Climbers knock and scrape the lower leg on rock. This cover protects the painted plastic socket of a climbing prosthesis, outdoors in sun, rain and grit. We need 100 a year.

Datum: ankle axis; x rearward, z up.

- **Socket outside:** 35 × 29 mm at z 215, 74 × 56 at 250, 93 × 76 at 330. Its edge rises from z 327 at the shin to 365 at the calf.
- **Fitting:** the cover goes on from below. The shank then enters from the front, 20 mm wide, with a pointed top at z 254.
- **Cord eye:** 4 mm thick, leaves the socket at the rear near z 242 and must stay free to tilt.
- **Cross pin:** 6 mm thick and 37 mm long, at x 39, z 246; it goes in through the cover, and has screw heads 7.6 mm wide on both sides.
- **Release well:** 14 mm, on the inner rear side at z 240; must stay open.
- The socket's hard edge mustn't stand proud of the cover.

EPDM stands up to sun and weather, and gives under a knock. The piece is moulded between two halves over a mandrel that draws upward, which the upward-widening socket allows.

It is 4 mm thick, and a little more at the bottom. The taper seats it, and the notch for the shank, with 0.1 mm of play, rests on the shank's pointed top, so the cover can't slide down. No fasteners are needed.

The rim stands 1 mm above the socket's edge and is rounded to 2 mm. A slanted window round the calf saves rubber, while shin and rim stay covered. Below it, a rear pad carries a 6 × 17 mm slot that lets the cord eye tilt, and 6.3 mm holes for the pin, widened to 9.5 mm for its screws. The release well passes straight through. The window's lower edge rises steeply in front of it, and leaves about 4 mm of rubber between them. An edge 9 mm lower beside the well would leave less than 1 mm at the outside of the wall and none at the inside, where the two would overlap by about 1.2 mm, and that strip would tear.

Round cells 0.35 mm deep texture the surface. They stop short of the openings.

The part in build123d (millimetres):

```python
"""Shin guard."""

import math
from bisect import bisect
from functools import cache
from itertools import accumulate
from build123d import *

HUB_R = 28.5
ON_FACE = (Align.CENTER, Align.CENTER, Align.MIN)
SHANK_W = 20
SHIN_LEAN, SHIN_BLEND, SHIN_RISE, SHIN_BOW, SHIN_TOP = 2.4, (60, -17), 41, (1000, -2.8), 256  # the front edge leans out from the hub, then bows back
CALF_FROM = 47  # angle on the hub where the rear edge leaves it
CALF = [(96, -43.5), (430, -14), (18, -55)]  # radius and sweep of each arc
ARCH_FROM, ARCH_SHOULDER = 238, (5, 252)
GUARD_ROWS = [(201, 5, 14, 5.5), (203, 0.5, 18, 9), (207, -5, 23.5, 13.5), (215, -13.5, 32, 19), (230, -24, 43, 26),
              (250, -30.3, 52, 32), (275, -32.5, 59.5, 37), (300, -33.2, 64.5, 40.3), (330, -33.3, 68, 42), (378, -32.5, 70.5, 42)]
SOCKET_ROWS = [(205, 5.5, 13.5, 5), (208, 0, 18.5, 9), (215, -8, 26.5, 14.5), (230, -19.5, 38.5, 22),
               (250, -26.2, 47.7, 28), (275, -28.5, 55.5, 33), (300, -29.2, 60.5, 36.3), (330, -29.3, 64, 38), (378, -28.5, 66.5, 38)]
RIM = [(-40, 327.3), (-24, 328.3), (-5, 332.8), (11, 339), (31, 349.7), (54, 361.3), (76, 368)]
RIM_R = 2
WINDOW_TOP = [(-19.7, 247), (-10.6, 265), (-0.4, 280), (11.4, 294), (25.7, 309), (45, 326), (76, 346)]
WINDOW_BOTTOM = [(1, 219.6), (8, 240), (18.4, 255), (30, 266), (44, 274), (58, 278.5), (76, 282)]  # steep at first, to leave 4 of rubber beside the release well
WINDOW_FRONT, WINDOW_CORNER_R, WINDOW_EDGE_R = (-12, 232), 1.5, 1
HEM = [(-14, 217.5), (-6, 213.5), (0, 211), (4, 208), (5.3, 202)]  # the guard's lower edge bares a round lobe of the shank
DIMPLE_DEPTH, DIMPLE_MARGIN, DIMPLE_SHARE = 0.35, 4, 0.6  # share: a cell's width against the pitch
GUARD_PITCH = 7.6
PRINT_PLAY, HEAD_PLAY = 0.3, 0.1
LOCK_X = 6
RELEASE_Z = 240
RELEASE_ANGLE = 58
FINGER_D = 14
FINGER_MOUTH = 32
EYE_AT = (53, 236.5)
ANCHOR_AT, ANCHOR_PIN_D, ANCHOR_PIN_L, ANCHOR_ARM_W = (39, 246), 6, 37, 9.6
ANCHOR_RECESS_D = 9.5
EYE_SLOT_W, EYE_SLOT_H = 6, 17


def polar(radius, angle, centre=(0, 0)):
    return Vector(centre) + Vector(radius, 0).rotate(Axis.Z, angle)


def side_plane(height):
    """A plane across the axle, at that height from the middle towards the outer side."""
    return Plane.XZ.offset(height)


def arc_chain(start, heading, arcs):
    """Arcs that flow one from the other, each given by its radius and its sweep to the left."""
    edges = []
    for radius, sweep in arcs:
        inward = heading + math.copysign(90, sweep)
        centre = polar(radius, inward, start)
        edges.append(Edge.make_three_point_arc(*(polar(-radius, inward + sweep * k / 2, centre) for k in range(3))))
        start, heading = edges[-1] @ 1, heading + sweep
    return edges


def row_at(rows, z):
    """The row at any height, on smooth curves that pass through the given rows and never overshoot them."""
    k = min(max(bisect([row[0] for row in rows], z) - 1, 0), len(rows) - 2)
    step = rows[k + 1][0] - rows[k][0]
    t = (z - rows[k][0]) / step

    def slope(i, column):
        rates = [(b[column] - a[column]) / (b[0] - a[0]) for a, b in zip(rows[max(i - 1, 0):], rows[max(i - 1, 0) + 1:i + 2])]
        return rates[0] if len(rates) == 1 else 2 * rates[0] * rates[1] / sum(rates) if rates[0] * rates[1] > 0 else 0

    return z, *((1 + 2 * t) * (1 - t) ** 2 * rows[k][c] + t * (1 - t) ** 2 * step * slope(k, c)
                + t * t * (3 - 2 * t) * rows[k + 1][c] + t * t * (t - 1) * step * slope(k + 1, c) for c in range(1, len(rows[0])))


def even_steps(curve, start, end, step, first=0.0):
    """The parameters at which a curve has gone equal distances."""
    fine = [start + (end - start) * k / 240 for k in range(241)]
    points = [curve(t) for t in fine]
    run = [0, *accumulate((b - a).length for a, b in zip(points, points[1:]))]
    found = []
    while first < run[-1]:
        k = bisect(run, first) - 1
        found.append(fine[k] + (fine[k + 1] - fine[k]) * (first - run[k]) / (run[k + 1] - run[k]))
        first += step
    return found


def cup_point(rows, z, turn):
    """A point on an oval cup; turn runs from 0 at the shin to 180 at the calf."""
    _, front, back, half = row_at(rows, z)
    return Vector(front + (back - front) * (1 - math.cos(math.radians(turn))) / 2, half * math.sin(math.radians(turn)), z)


def guard_point(z, turn):
    return cup_point(GUARD_ROWS, z, turn)


def wall_loft(point, bottom, top, step):
    """A solid through level sections of a wall that is alike on both sides."""
    heights = even_steps(lambda z: point(z, 180), bottom, top, step)
    heights = [bottom + (z - bottom) * (top - bottom) / (heights[-1] - bottom) for z in heights]
    turns = list(range(0, 181, 10))
    sections = []
    for z in heights:
        rate = (point(z, 0.1) - point(z, 0)).Y * 10, (point(z, 180) - point(z, 179.9)).Y * 10
        half = Edge.make_spline([point(z, turn) for turn in turns], [(0, r, 0) for r in rate], parameters=turns, scale=False)
        sections.append(Wire([half, half.mirror(Plane.XZ)]))
    return Solid.make_loft(sections)


def cup(rows, step=8):
    return wall_loft(lambda z, turn: cup_point(rows, z, turn), rows[0][0], rows[-1][0], step)


def above(line, drop=0.0, height=400):
    """All that lies above a curve of the side view."""
    with BuildPart() as room:
        with BuildSketch(Plane.XZ):
            with BuildLine():
                edge = Spline([(x, z - drop) for x, z in line])
                Polyline(edge @ 1, (line[-1][0], height), (line[0][0], height), edge @ 0)
            make_face()
        extrude(amount=60, both=True)
    return room.part


def dimples(point, bottom, top, pitch, wanted):
    """Shallow round cells in staggered rows over a wall, on both sides, wherever wanted(point) holds."""
    radius = pitch * DIMPLE_SHARE / 2
    with BuildPart() as cell:
        with Locations((0, 0, -DIMPLE_DEPTH)):
            Cone(radius - DIMPLE_DEPTH * 0.6, radius + DIMPLE_DEPTH * 0.6, 2 * DIMPLE_DEPTH, align=ON_FACE)
    places = []
    for row, z in enumerate(even_steps(lambda z: point(z, 90), bottom, top, pitch * math.sin(math.radians(60)))):
        for turn in even_steps(lambda turn: point(z, turn), 0, 180, pitch, pitch / 2 * (1 + row % 2)):
            at = point(z, turn)
            normal = (point(z + 0.1, turn) - at).cross(point(z, turn + 0.1) - at)
            if at.Y > radius + 0.5:
                pair = (Plane((at.X, side * at.Y, z), z_dir=(normal.X, side * normal.Y, normal.Z)) for side in (1, -1))
                places += [place for place in pair if wanted(place.origin)]
    return [cell.part.solid().moved(place.location) for place in places]


def side_distance(line):
    """How far a point lies above (+) or below (-) a curve of the side view."""
    points = Edge.make_spline([Vector(p) for p in line]).positions([k / 150 for k in range(151)])

    def distance(at):
        near = min(points, key=lambda p: (p.X - at.X) ** 2 + (p.Y - at.Z) ** 2)
        return math.copysign(math.hypot(near.X - at.X, near.Y - at.Z), at.Z - near.Y)

    return distance


def shank_edge():
    """The shank's visible edge in the side view: down the shin, round the hub and up the hollow back."""
    leaves = 180 + SHIN_LEAN - SHIN_BLEND[1]
    shin_from, calf_from = polar(HUB_R, leaves), polar(HUB_R, CALF_FROM)
    blend, = arc_chain(shin_from, leaves - 90, [SHIN_BLEND])
    bow, = arc_chain(polar(SHIN_RISE, 90 + SHIN_LEAN, blend @ 1), 90 + SHIN_LEAN, [SHIN_BOW])
    top = bow @ 1 + (bow % 1) * ((SHIN_TOP - (bow @ 1).Y) / (bow % 1).Y)
    return [Edge.make_line(top, bow @ 1), bow, Edge.make_line(bow @ 0, blend @ 1), blend,
            Edge.make_three_point_arc(shin_from, (0, -HUB_R), calf_from),
            *arc_chain(calf_from, CALF_FROM + 90, CALF)]


FLARE_TIP = shank_edge()[-1] @ 1


def arch(play=0.0, foot=ARCH_FROM - 60):
    """The pointed arch in which the shank ends on the shin, seen from the front."""
    half, (y, z) = SHANK_W / 2 + play, ARCH_SHOULDER
    with BuildSketch() as outline:
        with BuildLine():
            flank = TangentArc((half, ARCH_FROM), (y + play, z + play), tangent=(0, 1))
            crown = TangentArc(flank @ 1, (-y - play, z + play), tangent=flank % 1)
            TangentArc(crown @ 1, (-half, ARCH_FROM), tangent=crown % 1)
            Polyline((-half, ARCH_FROM), (-half, foot), (half, foot), (half, ARCH_FROM))
        make_face()
    return outline.sketch


RELEASE = Plane((LOCK_X, 0, RELEASE_Z), z_dir=polar(1, RELEASE_ANGLE))  # on the inner side of the leg
ARM = Vector(EYE_AT) - Vector(ANCHOR_AT)
ARM_ANGLE = math.degrees(math.atan2(ARM.Y, ARM.X))


def anchor_holes():
    """For the anchor pin, with a recess on each side for the screw's head."""
    with BuildPart() as holes:
        with BuildSketch(Plane.XZ):
            with Locations(ANCHOR_AT):
                Circle(ANCHOR_PIN_D / 2 + PRINT_PLAY / 2)
        extrude(amount=ANCHOR_PIN_L, both=True)
        with BuildSketch(side_plane(ANCHOR_PIN_L / 2), side_plane(-ANCHOR_PIN_L)):
            with Locations(ANCHOR_AT):
                Circle(ANCHOR_RECESS_D / 2)
        extrude(amount=ANCHOR_PIN_L / 2)
    return holes.part


def release_hole(diameter):
    with BuildPart() as hole:
        with Locations(RELEASE):
            Cylinder(diameter / 2, 2 * FINGER_MOUTH, align=ON_FACE)
    return hole.part


def arm_slot(width, height, behind):
    """A slot along the anchor eye's arm, open to the outside."""
    with BuildPart() as slot:
        with BuildSketch(Plane.XZ):
            with Locations(Location(ANCHOR_AT, ARM_ANGLE) * Pos(-behind, 0)):
                RectangleRounded(2 * ARM.length, height, min(height / 2 - 0.1, ANCHOR_ARM_W / 2), align=(Align.MIN, Align.CENTER))
        extrude(amount=width / 2, both=True)
    return slot.part


def head_room(play, back):
    """What the shank's head and horn take up, as far back as given; socket and guard slide on to them from behind."""
    with BuildPart() as room:
        with BuildSketch(Plane.YZ.offset(back + play)):
            add(arch(play))
        extrude(amount=-3 * HUB_R)
    return room.part


def window():
    with BuildSketch() as opening:
        with BuildLine():
            Spline(WINDOW_TOP)
            Spline(WINDOW_BOTTOM)
            ThreePointArc(WINDOW_TOP[0], WINDOW_FRONT, WINDOW_BOTTOM[0])
            Line(WINDOW_TOP[-1], WINDOW_BOTTOM[-1])
        make_face()
        fillet(opening.vertices().sort_by(Axis.X)[:2], WINDOW_CORNER_R)
    return opening.sketch


@cache
def guard_skin():
    """The guard's outside, as a full body."""
    rim, over, under, hem = side_distance(RIM), side_distance(WINDOW_TOP), side_distance(WINDOW_BOTTOM), side_distance(HEM)
    ahead = side_distance([WINDOW_TOP[0], WINDOW_FRONT, WINDOW_BOTTOM[0]])

    def on_rubber(at):
        clear_of_window = (over(at) > DIMPLE_MARGIN and at.Z > WINDOW_TOP[0][1] or under(at) < -DIMPLE_MARGIN and at.X > WINDOW_BOTTOM[0][0]
                           or ahead(at) < -DIMPLE_MARGIN and at.X < WINDOW_BOTTOM[0][0])
        clear_of_shank = (at.Z > SHIN_TOP + DIMPLE_MARGIN or abs(at.Y) > SHANK_W / 2 + DIMPLE_MARGIN or at.X > FLARE_TIP.X + DIMPLE_MARGIN) and hem(at) > DIMPLE_MARGIN
        clear_of_anchor = math.hypot(at.X - ANCHOR_AT[0], at.Z - ANCHOR_AT[1]) > ANCHOR_RECESS_D / 2 + DIMPLE_MARGIN and (abs(at.Y) > EYE_SLOT_W or abs(at.Z - EYE_AT[1]) > EYE_SLOT_H)
        clear_of_button = (at - RELEASE.from_local_coords((0, 0, FINGER_MOUTH))).length > FINGER_D / 2 + DIMPLE_MARGIN
        return rim(at) < -DIMPLE_MARGIN - 1 and clear_of_window and clear_of_shank and clear_of_anchor and clear_of_button

    with BuildPart() as skin:
        add(cup(GUARD_ROWS))
        add(above(RIM), mode=Mode.SUBTRACT)
        fillet(skin.faces().sort_by(Axis.Z)[-1].edges(), RIM_R)
        with BuildSketch(Plane.XZ):
            add(window())
        extrude(amount=60, both=True, mode=Mode.SUBTRACT)
        fillet(skin.edges(Select.NEW), WINDOW_EDGE_R)
        with BuildSketch(Plane.XZ):
            with BuildLine():
                Spline(HEM)
                Polyline(HEM[-1], (HEM[0][0], HEM[-1][1]), HEM[0])
            make_face()
        extrude(amount=60, both=True, mode=Mode.SUBTRACT)
        add(anchor_holes(), mode=Mode.SUBTRACT)
        add(release_hole(FINGER_D), mode=Mode.SUBTRACT)
        add(dimples(guard_point, 209, RIM[-1][1], GUARD_PITCH, on_rubber), mode=Mode.SUBTRACT)
    return skin.part


def eye_slot():
    return arm_slot(EYE_SLOT_W, EYE_SLOT_H, 0)


with BuildPart() as guard:
    add(guard_skin())
    add(cup(SOCKET_ROWS), mode=Mode.SUBTRACT)
    add(head_room(HEAD_PLAY, FLARE_TIP.X), mode=Mode.SUBTRACT)
    add(eye_slot(), mode=Mode.SUBTRACT)

result = guard.part
```
